Design the upper member of a tracked vehicle's side frame. It is joined for good to the top of a lower member, a 20.6 × 28.6 × 1.5 mm steel box tube whose top is 74.6 mm above the floor. Distances below run forward from the sprocket axis.

The lower member runs from 92 to 523. Two pivot bosses, 20.8 in diameter, pass crosswise through the joint between the two members at 172 and 368, 80 above the floor; their shoulders seat 10.3 from the frame's middle plane. On top, at 103.15 above the floor, stand a tensioner tube (405 to 523), an open-topped roller post centred on 270 and a bracket at the rear end.

A 10 g blow lifts the idler, 608 forward, with 2.9 kN. Rain and mud get everywhere. We build 200 frames a year.

The height between the lower member and the parts on top is 28.6 mm, and the boss shoulders set the width at 20.6. A box tube of that section with a 1.5 mm wall, like the lower member's, fits both, in S235, which welds readily to the steel lower member. It isn't a stock size (the nearest is 30 × 20), so the tube for both members is made to order. It is sawn to 431 mm, as long as that member.

The blow acts 240 mm ahead of the front pivot: about 700 N m. The two tubes together have a section modulus of about 2,970 mm³, so the stress is 235 MPa before the boss holes are counted. At the front pivot the hole leaves about 2,600 mm³, and the stress is about 270 MPa. That is 15% over the steel's yield of 235, so a full blow leaves a slight bend. Before the frame is made, both members need a 2 mm wall: it brings the stress down to about 210 MPa and costs 0.3 kg a frame. The model still has the 1.5 mm wall.

The 21 mm boss holes lie 8.9 mm below the tube's middle and break out through its underside into the lower member. They are drilled in a jig after the two are welded, so both halves line up. A 5 mm hole in the top wall drains the roller post into this tube. With no way out, that water would stay there: the two bosses dam it 14 mm deep between them, and mud soon shuts the thin gap round them. So another 5 mm hole runs across through both side walls at 270, 10 mm below the tube's middle, and leaves only 0.3 mm of water on the tube's floor. It is drilled in the same jig after welding, so no bead can close it. It lies 4 mm above the middle of the welded pair, where it costs under 1% of the bending stiffness.

CAD program (CadQuery, mm):

```python
"""Beam. The origin is the middle of its front end, 523 forward of the sprocket axis and 88.9 above the floor; x runs rearward and z up."""

import cadquery as cq

ROLLER_X = -270
PIVOTS_X = (-368, -172)
PIVOT_Z = 80
HUB_HOLE = 21
BEAM_W, BEAM_H, BEAM_WALL, BEAM_X, BEAM_Z, TUBE_R = 20.637, 28.575, 1.5, (-523, -92), 46, 2  # two tubes, one on the other
BEAM_TOP = BEAM_Z + 2 * BEAM_H
UPPER_Z = BEAM_TOP - BEAM_H / 2
DRAIN_D, OUTLET_Z = 5, -10  # the outlet lies low in the side walls, between the bosses that dam the post's water


def make_box_tube(width, height, wall, length):
    """Box tube along x from its origin."""
    centered = (False, True, True)
    bore = cq.Workplane("XY").box(length, width - 2 * wall, height - 2 * wall, centered=centered)
    return (
        cq.Workplane("XY")
        .box(length, width, height, centered=centered)
        .edges("|X")
        .fillet(TUBE_R)
        .cut(bore)
    )


BEAM_HOLES = [(x - BEAM_X[0], PIVOT_Z - UPPER_Z) for x in PIVOTS_X]


def cross_holes(d, points):
    return cq.Workplane("XZ").pushPoints(points).circle(d / 2).extrude(BEAM_W, both=True)


drain = cq.Workplane("XY").center(ROLLER_X - BEAM_X[0], 0).circle(DRAIN_D / 2).extrude(BEAM_H)

beam = (
    make_box_tube(BEAM_W, BEAM_H, BEAM_WALL, BEAM_X[1] - BEAM_X[0])
    .cut(cross_holes(HUB_HOLE, BEAM_HOLES))
    .cut(drain)
    .cut(cross_holes(DRAIN_D, [(ROLLER_X - BEAM_X[0], OUTLET_Z)]))
)

result = beam
```
